- Joins two rails of a whiteboard's frame, fixes them to the wall and carries a snap-on cover. 80,000 a year, indoors.
- Datum: the board's outline corner; x, y inward, z off the wall. All symmetric about the diagonal.
- Rails: ends at 50, backs at z 3. Hollow 6.3 wide, centred on 11.35, z 4.2 to 21.8. A 2.9 screw enters from behind at 65. Fronts: z 23 as far as 16.5 inward, then z 21.5 as far as 45.
- Panel: face at z 20.3. Its corner, cut along x + y = 87 to 91, must be hidden.
- Wall screw: 4 mm with a 15 mm washer, at (26, 26), up to 1.5 off.
- Cover: spigot 19.6 x 4 at (26, 26), seated at z 23.5. Hooks 9 wide at (44.8, 30.7) and mirrored, barbs at z 8.8. Tip latch with an eye 6 wide, z 10.5 to 13.5.
- Load: 140 N down.
- Depth: 30 at most.

With so many interfaces in one piece, I mould it in ABS, and shape it for a straight pull so that the tool needs no slides.

Two legs, 45 mm long and 6 mm wide, fill the hollows with 0.15 mm to spare on each side. They are cored from the front, except for a solid boss round each screw's pilot hole. Shoulders at 50 mm stop the rails and set the right angle.

A 20 mm well takes the wall screw. Its floor is 3 mm thick and rests on the wall, so the screw clamps it directly. The 8 mm hole lets the screw stand 2 mm off. The well's rim is bevelled to lead the spigot in.

A fixed shield, up to 3.4 mm thick, hides the panel's cut corner, and its rim clears the rails and panel by 0.5 mm. The hooks catch under the ceilings of two notches at z 9, which are open to the back so that they can be moulded. A ramped barb inside the tip holds the latch.

CAD program (CadQuery, mm):

```python
"""Corner connector."""

from math import cos, radians, sin, tan
import cadquery as cq

DRAFT, FINE_DRAFT = 1, 0.5  # on walls, and on what fits or springs
SLOPE, FINE_SLOPE = tan(radians(DRAFT)), tan(radians(FINE_DRAFT))
SNUG = 0.15
FIT = 0.5
ROOT_R = 0.6  # inside corners of the mouldings
RAIL_FACE = 41
BEAD_W = 12.5
BEAD_RISE = 1.5
RAIL_D = 20
RAIL_WALL = 1.2
GROOVE_D = 3
HOLLOW_W = 6.3  # takes the connector's leg
HOLLOW_Y = GROOVE_D + RAIL_WALL
BAND_Z = RAIL_D - BEAD_RISE
SCREW_Y = HOLLOW_Y + HOLLOW_W / 2
SCREW_FROM_END = 15
PILOT_D = 2.3
OVERHANG = 4
CORNER_R = 30
ARC_AT, ARC_R, ARC_EDGE_R = 9, 63, 1.2
SEAM_IN, SEAM_KNEE, SEAM_ANGLE = 14, 51.5, 22
SEAM_KNEE_R = 14
SEAM_NOSE_R = 12
WALL = 2.4
SHIELD_T, SHIELD_ROOT_R = 3.4, 0.9  # over the bands, which may bear on it when the bottom rail twists
STAND_OFF = 3  # room for the frame screws' heads, and for hooking the tray in
RAIL_END, SHOULDER_T = 50, 3  # the connector's shoulders
SHIELD_Z = STAND_OFF + RAIL_D + FIT
CORNER_H = SHIELD_Z + WALL
LEG_L, LEG_TOP, LEG_WALL, LEG_BOSS, LEG_LEAD = 45, 20.5, 1.8, 6, 1.2
PILOT_TAPER = 0.15  # draft of the moulded pilot holes
RIB_T = 1.4
LEG_W = HOLLOW_W - 2 * SNUG
LEG_Y, LEG_Z = OVERHANG + SCREW_Y, STAND_OFF + RAIL_WALL
WELL_AT, WELL_D, WELL_WALL, WELL_FLOOR = 26, 20, 1.6, 3
WELL_LEAD, WELL_LEAD_CONE = 0.8, 70  # leads the cover's spigot in
WALL_HOLE_D = 8  # a 4 mm screw may stand 2 off in any direction, and the plug's 6 mm drill passes
HOOK_AT = 18
HOOK_W = 9
CATCH_Z, CATCH, BARB_LAND = 9, 0.8, 0.5
LATCH_X = 1.4
EYE_Z = 10.5
EYE_W = 6
RAMP = 42
TIP_BARB_W = EYE_W - 2 * FIT
TIP_CREST, TIP_CREST_Z = LATCH_X + (SHIELD_Z - EYE_Z) * FINE_SLOPE + CATCH, EYE_Z + CATCH / tan(radians(RAMP))
TIP_AT = CORNER_R - (CORNER_R - OVERHANG - WALL) * cos(radians(45))
TIP = cq.Location((TIP_AT, TIP_AT, 0), (0, 0, 45))
STOCK = 120  # plain shapes are drawn this large, then trimmed
DIAGONAL = (1, -1, 0)


def corners_at(sketch, *points):
    """The sketch's vertices at these points."""
    return [min(sketch.Vertices(), key=lambda v: (v.Center() - cq.Vector(*point)).Length) for point in points]


def inside_seam(inward, height):
    """All that lies on the board's side of the wavy seam between cover and shield."""
    a = radians(SEAM_ANGLE)
    nose = SEAM_IN + (SEAM_KNEE - SEAM_IN) * cos(a) / (sin(a) + cos(a))
    knees = (SEAM_KNEE, SEAM_IN), (SEAM_IN, SEAM_KNEE)
    points = [(nose, nose), knees[0], (STOCK, SEAM_IN), (STOCK, STOCK), (SEAM_IN, STOCK), knees[1]]
    plan = cq.Face.makeFromWires(cq.Wire.makePolygon([cq.Vector(*point) for point in points], close=True))
    plan = plan.fillet2D(SEAM_KNEE_R, corners_at(plan, *knees))
    plan = plan.fillet2D(SEAM_NOSE_R, corners_at(plan, (nose, nose)))
    outline = plan.outerWire()
    if inward:
        outline = outline.offset2D(-inward, "intersection")[0]
    return cq.Workplane("XY").add(outline).toPending().extrude(height, taper=DRAFT)


def corner_disc(inset=0):
    """The quarter-round inner edge of the corner, full size at the front."""
    disc = cq.Solid.makeCone(ARC_R - inset - CORNER_H * SLOPE, ARC_R - inset, CORNER_H)
    return cq.Workplane(obj=disc).rotate((0, 0, 0), (0, 0, 1), 225).translate((ARC_AT, ARC_AT, 0))


def hook_places():
    """A place on each of the seam's two slanted straights, with x toward the board."""
    x = SEAM_KNEE - HOOK_AT * sin(radians(SEAM_ANGLE))
    y = SEAM_IN + HOOK_AT * cos(radians(SEAM_ANGLE))
    return [cq.Location((x, y, 0), (0, 0, SEAM_ANGLE)), cq.Location((y, x, 0), (0, 0, 90 - SEAM_ANGLE))]


def cup(inset, shoulder):
    """The connector's body between the rail ends, drafted toward the wall; with insets, its pocket."""
    side = RAIL_END - shoulder - OVERHANG - inset
    middle = OVERHANG + inset + side / 2
    plan = cq.Sketch().rect(side, side).vertices("<XY").fillet(CORNER_R - OVERHANG - inset).reset()
    return (
        cq.Workplane("XY", origin=(middle, middle, 0))
        .placeSketch(plan)
        .extrude(SHIELD_Z - inset, taper=DRAFT)
        .mirror("XY")
        .translate((0, 0, SHIELD_Z))
    )


def high_shoulders():
    """Inward of the legs the shoulders rise to the shield, and seat the rails' webs and bands."""
    return (
        cq.Workplane("XY", origin=(SEAM_IN + FIT, SEAM_IN + FIT, LEG_TOP))
        .rect(STOCK / 2, STOCK / 2, centered=False)
        .extrude(SHIELD_Z - LEG_TOP, taper=DRAFT)
    )


def tip_barb():
    """Stands inside the connector's tip, and catches in the latch's eye with a ramp each way."""
    ramp, high = (TIP_CREST + FIT) / tan(radians(RAMP)), TIP_CREST_Z + BARB_LAND
    barb = (
        cq.Workplane("XZ", origin=(0, TIP_BARB_W / 2, 0))
        .polyline([(-FIT, TIP_CREST_Z - ramp), (TIP_CREST, TIP_CREST_Z), (TIP_CREST, high), (-FIT, high + ramp)])
        .close()
        .extrude(TIP_BARB_W)
    )
    return cq.Workplane(obj=barb.val().moved(TIP))


def catch_notches():
    """Windows from the back: two whose ceilings the cover's hooks catch under, and one beneath the barb."""
    notches = cq.Workplane(cq.Plane(TIP)).rect(3 * WALL, EYE_W).extrude(CATCH_Z, taper=DRAFT)
    for place in hook_places():
        notches = notches.union(
            cq.Workplane(cq.Plane(place))
            .center(WALL / 2, 0)
            .rect(2 * WALL, HOOK_W + 1)
            .extrude(CATCH_Z, taper=DRAFT)
        )
    return notches


def connector_leg():
    """A cored channel with a screw boss and a lead-in, which fills the hollow of the rail that runs along x."""
    boss, end = RAIL_END + SCREW_FROM_END, RAIL_END + LEG_L
    slots = (RAIL_END, boss - LEG_BOSS / 2), (boss + LEG_BOSS / 2, end - LEG_WALL - LEG_LEAD)
    length = LEG_L + WALL / 2
    plan = cq.Sketch().rect(length, LEG_W).vertices(">X").fillet(2 * LEG_LEAD).reset()
    leg = (
        cq.Workplane("XY", origin=(end - length / 2, LEG_Y, 0))
        .placeSketch(plan)
        .extrude(LEG_TOP - LEG_Z, taper=FINE_DRAFT)
        .mirror("XY")
        .translate((0, 0, LEG_TOP))
    )
    lead = (
        cq.Workplane("XZ", origin=(0, LEG_Y + LEG_W, 0))
        .polyline([(end - 3 * LEG_LEAD, LEG_Z), (end, LEG_Z), (end, LEG_Z + LEG_LEAD)])
        .close()
        .extrude(2 * LEG_W)
    )
    leg = leg.cut(lead)
    for start, stop in slots:
        plan = cq.Sketch().rect(stop - start, LEG_W - 2 * LEG_WALL).vertices().fillet(LEG_WALL / 2).reset()
        core = (
            cq.Workplane("XY", origin=((start + stop) / 2, LEG_Y, 0))
            .placeSketch(plan)
            .extrude(LEG_TOP - LEG_Z - LEG_WALL, taper=FINE_DRAFT)
            .faces(">Z")
            .edges()
            .fillet(ROOT_R)
            .mirror("XY")
            .translate((0, 0, LEG_TOP))
        )
        leg = leg.cut(core)
    pilot = cq.Solid.makeCone(
        (PILOT_D + PILOT_TAPER) / 2, (PILOT_D - PILOT_TAPER) / 2, LEG_TOP - LEG_Z, cq.Vector(boss, LEG_Y, LEG_Z)
    )
    return leg.cut(cq.Workplane(obj=pilot))


def connector_shield():
    """The fixed inner part of the corner's face, with a rim that follows the rails and the panel."""
    steps = ((OVERHANG + BEAD_W + FIT, SHIELD_Z), (OVERHANG + RAIL_FACE + FIT, STAND_OFF + BAND_Z + FIT),
             (STOCK, STAND_OFF + BAND_Z - RAIL_WALL + FIT))
    shield = corner_disc().edges(">Z").fillet(ARC_EDGE_R)
    shield = shield.cut(corner_disc(WALL).translate((0, 0, -SHIELD_T)))
    for width, height in steps:
        shield = shield.cut(cq.Workplane("XY").box(STOCK, width, height, centered=False))
        shield = shield.cut(cq.Workplane("XY").box(width, STOCK, height, centered=False))
    return shield.intersect(inside_seam(0, CORNER_H))


def connector_rib():
    """Ties a shoulder to the screw well over its whole height, beside the leg's root."""
    ends = cq.Vector(WELL_AT, WELL_AT, 0), cq.Vector(RAIL_END - WALL / 2, SEAM_IN + FIT + RIB_T, 0)
    span = ends[1] - ends[0]
    return (
        cq.Workplane(cq.Plane(origin=(ends[0] + ends[1]) * 0.5, xDir=span, normal=(0, 0, 1)))
        .rect(span.Length, RIB_T + 2 * SHIELD_Z * SLOPE)
        .extrude(SHIELD_Z, taper=DRAFT)
    )


well_r, well_depth = WELL_D / 2 + WELL_WALL, SHIELD_Z - WELL_FLOOR

# well for the wall screw; the cover seats on its rim
well_post = cq.Solid.makeCone(well_r + SHIELD_Z * SLOPE, well_r, SHIELD_Z, cq.Vector(WELL_AT, WELL_AT, 0))
well = cq.Solid.makeCone(
    WELL_D / 2 - well_depth * SLOPE, WELL_D / 2, well_depth, cq.Vector(WELL_AT, WELL_AT, WELL_FLOOR)
)

room = (  # what the cover closes
    cq.Workplane("XY", origin=(0, 0, LEG_TOP))
    .box(STOCK, STOCK, CORNER_H, centered=False)
    .cut(high_shoulders())
    .union(cup(WALL, SHOULDER_T))
    .cut(inside_seam(0, CORNER_H))
    .cut(cq.Workplane(obj=well_post))
    .edges("<Z")
    .fillet(ROOT_R)
)

connector = (
    cup(0, 0)
    .cut(room)
    .cut(inside_seam(WALL, CORNER_H))
    .union(tip_barb())
    .cut(catch_notches())
    .union(connector_shield())
)


def under_shield(edge):
    """Whether the edge is a root of the connector's walls on the underside of the shield."""
    x, y, z = edge.positionAt(0.5).toTuple()
    return abs(z - (CORNER_H - SHIELD_T)) < 1e-4 and max(x, y) < RAIL_END


connector = connector.edges().filter(under_shield).fillet(SHIELD_ROOT_R)
for feature in connector_leg(), connector_rib():
    connector = connector.union(feature).union(feature.mirror(DIAGONAL))
connector = (
    connector.cut(cq.Workplane(obj=well))
    .copyWorkplane(cq.Workplane("XY", origin=(0, 0, SHIELD_Z)))
    .pushPoints([(WELL_AT, WELL_AT)])
    .cskHole(WALL_HOLE_D, WELL_D + 2 * WELL_LEAD, WELL_LEAD_CONE)
)

result = connector
```
